- In the leg rest of a massage chair, three upright walls form two channels for the calves. This is the filling of one wall.
- Datum: the front face and lower edge of a steel plate, 225 mm high, on which the walls stand forward, 222 mm from middle to middle.
- Each channel also holds two air pads, each 26 mm thick, one against each wall. At least 110 mm must remain for the calf.
- Below, the foot box comes within 21 mm of the plate's lower edge.
- When the pads fill, each can push on its wall with up to 410 N, centred about 130 mm in front of the plate.
- A 1 mm leather cover goes over it from the front.
- 4,500 a year.

All three walls get the same shape, so one mould makes 4,500 a year. Polyurethane foam is moulded because both the profile and the edges are rounded where legs touch them.

The channel sets the thickness. With covers on, walls of 52 mm leave 222 - 52 = 170 mm, and two pads of 26 mm leave 118 mm for the calf. The foam itself is 50 mm thick.

The wall reaches about 220 mm forward, far enough to back almost the whole air pad. Its lower edge sags to about 12 mm below the plate's and stays about 9 mm above the foot box. The back is cut flat and bonded to the steel plate, where the cover is open.

The middle wall is pushed from both sides, so its loads cancel while both pads push alike. But each pad has its own valve, and with one leg in the rest only one side pushes, as hard as on an outer wall. An outer wall is pushed from one side only and leans outward as the pads fill. Foam and bond alone would fail: 410 N at 130 mm is 53 N m, which would pull on a bond 50 mm wide and 225 mm high with 53,300 / (225 x 50² / 6) = 0.57 N/mm², and soft polyurethane foam tears at about 0.1 to 0.2. So each of the three walls has a slit, open at the back, for a core of 4 mm steel sheet, 180 mm high and reaching 180 mm forward at the plate's mid-height. A 4 mm blade in the mould leaves the slit. The core's front corners are rounded to 40 mm, which keeps them at least 15 mm inside the foam; square ones would lie about 6 mm under the surface that legs touch. The core bears 53,300 / (180 x 4² / 6) = 111 N/mm², which mild steel stands.

The plate's designer is asked to weld the three cores upright to the plate, along both sides of each, and to make the plate 4 mm thick instead of 2 mm. It then bears 53,300 / (225 x 4² / 6) = 89 N/mm²; at 2 mm it would bear 355 N/mm² and bend for good. A tube lies behind the plate, so it grows 2 mm forward, and the foam's back is cut to suit. The cores and the thicker plate add about 4.7 kg to the leg rest. How far the wall still leans, and whether the calf is held firmly, is to be tested.

The part in CadQuery (millimetres):

```python
"""Calf wall foam, drawn from the side in the chair's own coordinates: x runs to the rear, y up, and z across the wall from its middle.
The steel plate's front face lies at x = 383 and its lower edge at y = 240."""

import math
import cadquery as cq

HIDE = 1  # synthetic leather


def inward(points, by):
    """A closed, anticlockwise outline moved inward."""
    out = []
    for a, b, c in zip(points[-1:] + points[:-1], points, points[1:] + points[:1]):
        way = ((b - a).normalized() * (c - b).Length + (c - b).normalized() * (b - a).Length).normalized()
        out.append(b + cq.Vector(-way.y, way.x, 0) * by)
    return out


def roll(start, end, turn=80):
    """Rings (inset, height) of a rolled edge, from where it stands upright to where it lies flat."""
    turns = [math.radians(turn * k / 3) for k in range(4)]
    return [
        (
            round(start[0] + (end[0] - start[0]) * (1 - math.cos(t)) / (1 - math.cos(turns[-1])), 3),
            round(start[1] + (end[1] - start[1]) * math.sin(t) / math.sin(turns[-1]), 3),
        )
        for t in turns
    ]


WELT_WIDTH = 6


def sculpt(outline, runs, inset=0.0):
    """A smooth body lofted along z through copies of a closed, anticlockwise outline. runs: lists of rings (inset, height), lofted one by one; a gap between two runs is a seam.
    inset: the same body that much smaller all round."""
    points = [cq.Vector(x, y, 0) for x, y in outline]
    knots = [0.0]
    for a, b in zip(points, points[1:] + points[:1]):
        knots.append(knots[-1] + (b - a).Length)
    rings = [r for run in runs for r in run]
    path = [(rings[0][0] + 1, rings[0][1]), *rings, (rings[-1][0] + 1, rings[-1][1])]
    normals = [cq.Vector(b[1] - a[1], a[0] - b[0], 0).normalized() for a, b in zip(path, path[1:])]
    shift = {r: (m + n) * (inset / (1 + m.dot(n))) for r, m, n in zip(rings, normals, normals[1:])}

    def wire(ring):
        depth, height = ring
        more = shift[ring]
        lift = cq.Vector(0, 0, height + more.y)
        spline = [p + lift for p in inward(points, depth + more.x)]
        return cq.Wire.assembleEdges([cq.Edge.makeSpline(spline, periodic=True, parameters=knots)])

    lofts = [[wire(r) for r in run] for run in runs]
    seams = [[run[-1], after[0]] for run, after in zip(lofts, lofts[1:])]
    skins = [
        face
        for wires in lofts + seams
        for face in cq.Solid.makeLoft(wires).Faces()
        if face.geomType() != "PLANE"
    ]
    ends = [cq.Face.makeFromWires(lofts[0][0]), cq.Face.makeFromWires(lofts[-1][-1])]
    return cq.Workplane(obj=cq.Solid.makeSolid(cq.Shell.makeShell(skins + ends)))


def bolster(half, edge, reach, belly=2):
    """Runs of an upholstered block between z = -half and half: a crowned band, and a seam and a rolled edge at each end."""
    end, band = roll((belly, half - reach), (belly + edge, half)), half - reach - WELT_WIDTH
    return [[(d, -h) for d, h in end[::-1]], [(belly, -band), (0, 0), (belly, band)], end]


PLATE = 4  # the steel plate, and the core that is welded to it
SEAT_TUBE = 30
KNEE_TUBE = (402, 420)
CALF_BACK = KNEE_TUBE[0] - SEAT_TUBE / 2
CALF_FACE = CALF_BACK - PLATE
CALF_WALL_HALF = 26
CALF_WALL = [(390, 238), (310, 234), (220, 250), (178, 274), (162, 325), (172, 390), (200, 458), (238, 496), (295, 502), (375, 486), (404, 462), (408, 350), (406, 258)]
CALF_CORE = (180, 180)  # reach forward from the plate, height
CALF_CORE_CORNER = 40
CALF_CORE_MIDDLE = 352.5  # the plate's mid-height


def calf_core_slit():
    """Room for the steel core, open at the back; a blade in the mould leaves it."""
    return (
        cq.Workplane("XY")
        .box(CALF_CORE[0] + 10, CALF_CORE[1], PLATE, centered=(False, True, True))
        .edges("|Z and <X")
        .fillet(CALF_CORE_CORNER)
        .translate((CALF_FACE - CALF_CORE[0], CALF_CORE_MIDDLE, 0))
    )


def make_calf_wall_foam():
    """The foam that fills the cover in front of the plate, less the core's slit."""
    behind = (
        cq.Workplane("XY")
        .box(100, 400, 100, centered=(False, True, True))
        .translate((CALF_FACE, CALF_CORE_MIDDLE, 0))
    )
    body = sculpt(CALF_WALL[::-1], bolster(CALF_WALL_HALF, 11, 9, 1), HIDE)
    return body.cut(behind).cut(calf_core_slit())


result = make_calf_wall_foam()
```
